This hollow corner joins a robot arm's elbow joint to its forearm tube, at 90°. Take the crossing of the two axes as datum. The joint's spigot is 103.9 mm across and enters 11 mm from a mouth at 59.8 mm; it has eight radial M4 threads, 5.5 mm in from the mouth. The tube's spigot is 74.9 mm across and enters 16 mm from a mouth at 87 mm, with twelve radial M5 threads, 8 mm in. Each has a 4.04 mm slot for a clocking dowel, midway between two threads and 7 mm long from the spigot's end: the joint's on the side toward the tube, the tube's on the side away from the joint. Rubber bands 3.5 mm thick cover the screws; free, they are 118 and 90 mm across, and stretched 1 mm a side over their seats they stand 2.5 mm proud of the corner beside them. The elbow's brake can load the corner with 187 N m, three 2 mm wires pass through, and dust and splashes stay out. One is needed a year.

Two sockets of different size at right angles, with a smooth hollow between them, suit a sand casting on one core. From solid, the inside of the bend would be hard to reach. A356 keeps the weight far out on the arm low.

The body is a fan of circles round the inner corner. Walls are 4.5 mm in the middle of the bend and thicken to 7.5 and 8.5 mm toward the sockets, which leaves metal for machining. Both sockets are turned, 104 and 75 mm across, 0.05 mm a side over the spigots, and each wall has a pressed dowel's hole.

The tube's socket is the narrow one. Its twelve screws share the moment as 2 x 187 / (12 x 0.0375) = 830 N on the worst. The 5 mm ring round them sees 8 MPa when plain and stays under 20 with the countersinks cut.

The model, in CadQuery:

```python
"""Forearm elbow."""

import math
import cadquery as cq

CLEAR = {4: 4.5, 5: 5.5}
SUNK_HEAD = 2.24  # x d, ISO 10642
LEAD_IN = 0.5
FOREARM_STEP = 127.8
BAND = 2.5  # from r down to the band's seat
KEY = dict(d=4, press=0.02, inset=4.5)  # a dowel pressed in each socket's wall


def socket_size(**sizes):
    """A spigot in its socket, with the radial screws and the band."""
    return dict(**sizes, neck=sizes["r"] - 1.5, band_seat=sizes["r"] - BAND)


ELBOW = socket_size(r=59, out=68, spigot=52, depth=11, screw=4, screws=8)
ROOT = socket_size(r=45, spigot=37.5, depth=16, screw=5, screws=12)
BEND_MOUTH, BEND_REACH = FOREARM_STEP - ELBOW["out"], 87
BEND_ROWS = [(0, 126, 13.5, 7.5), (15, 127, 12.5, 6), (30, 126, 11, 4.5), (45, 120, 9, 4.5), (60, 109, 7.5, 4.5), (75, 98, 6, 6), (90, 92, 5.3, 8.5)]  # angle, outer edge less 2 and inner edge from the bend's corner, wall; at 0 and 90 the sockets' sizes set both edges


def countersunk(d, depth, origin):
    """For an ISO 10642 screw along x whose head is level with the origin."""
    head, shank = SUNK_HEAD * d / 2, CLEAR[d] / 2
    return (
        cq.Workplane("XY", origin=origin)
        .polyline([(1, 0), (1, head + 1), (shank - head, shank), (-depth, shank), (-depth, 0)])
        .close()
        .revolve(360, (0, 0), (1, 0))
    )


def cut_socket(body, s, mouth):
    """The seat for a spigot, the band's seat round it, and the radial screws and the dowel under the band."""
    depth, spigot, band_seat = s["depth"], s["spigot"], s["band_seat"]
    floor = -depth - 0.5
    seat = (
        cq.Workplane("XZ")
        .polyline([(0, 1), (spigot + LEAD_IN + 1, 1), (spigot, -LEAD_IN), (spigot, floor), (0, floor)])
        .close()
        .revolve(360, (0, 0), (0, 1))
    )
    band = (
        cq.Workplane("XY", origin=(0, 0, -depth))
        .circle(s["r"] + 6)
        .circle(band_seat)
        .extrude(depth + 1)
    )
    screw = countersunk(s["screw"], band_seat - spigot + 1, (band_seat - 0.3, 0, -depth / 2))
    screws = [
        screw.rotate((0, 0, 0), (0, 0, 1), (180 + 360 * k) / s["screws"])
        for k in range(s["screws"])
    ]
    dowel = (
        cq.Workplane("YZ", origin=(band_seat + 0.7, 0, KEY["inset"] - depth))
        .circle((KEY["d"] - KEY["press"]) / 2)
        .extrude(-(band_seat - spigot + 2))
    )
    for tool in [seat, band, *screws, dowel]:
        body = body.cut(tool.val().moved(cq.Location(mouth)))
    return body


BEND_MOUTHS = (
    (ELBOW, cq.Plane(origin=(0, 0, -BEND_MOUTH), xDir=(1, 0, 0), normal=(0, 0, -1))),
    (ROOT, cq.Plane(origin=(BEND_REACH, 0, 0), xDir=(0, 0, 1), normal=(1, 0, 0))),
)


def bend_loft(hollow):
    """Circles that fan round the inside corner of the forearm's elbow."""
    corner = cq.Vector(BEND_REACH - ROOT["depth"], 0, ELBOW["depth"] - BEND_MOUTH)
    ends = {
        0: (corner.x + ELBOW["neck"], corner.x - ELBOW["neck"]),
        90: (ROOT["neck"] - corner.z, -ROOT["neck"] - corner.z),
    }
    sections = []
    for angle, outer, inner, wall in BEND_ROWS:
        outer, inner = ends.get(angle, (outer + 2, inner))
        c, s = math.cos(math.radians(angle)), math.sin(math.radians(angle))
        outward = cq.Vector(-c, 0, s)
        plane = cq.Plane(
            origin=corner + outward * ((outer + inner) / 2),
            xDir=(c, 0, -s),
            normal=(s, 0, c),
        )
        radius = (outer - inner) / 2 - (wall if hollow else 0)
        sections.append(cq.Workplane(plane).circle(radius).val())
    return cq.Workplane(obj=cq.Solid.makeLoft(sections))


def bend_body():
    body = bend_loft(False)
    for s, mouth in BEND_MOUTHS:
        body = body.union(
            cq.Workplane(mouth).workplane(offset=-s["depth"]).circle(s["band_seat"]).extrude(s["depth"])
        )
    return body


def bend_room(beyond=1.0):
    room = bend_loft(True)
    for s, mouth in BEND_MOUTHS:
        room = room.union(
            cq.Workplane(mouth).workplane(offset=-s["depth"]).circle(s["spigot"] - 2).extrude(s["depth"] + beyond)
        )
    return room


elbow = bend_body().cut(bend_room())
for s, mouth in BEND_MOUTHS:
    elbow = cut_socket(elbow, s, mouth)

result = elbow
```
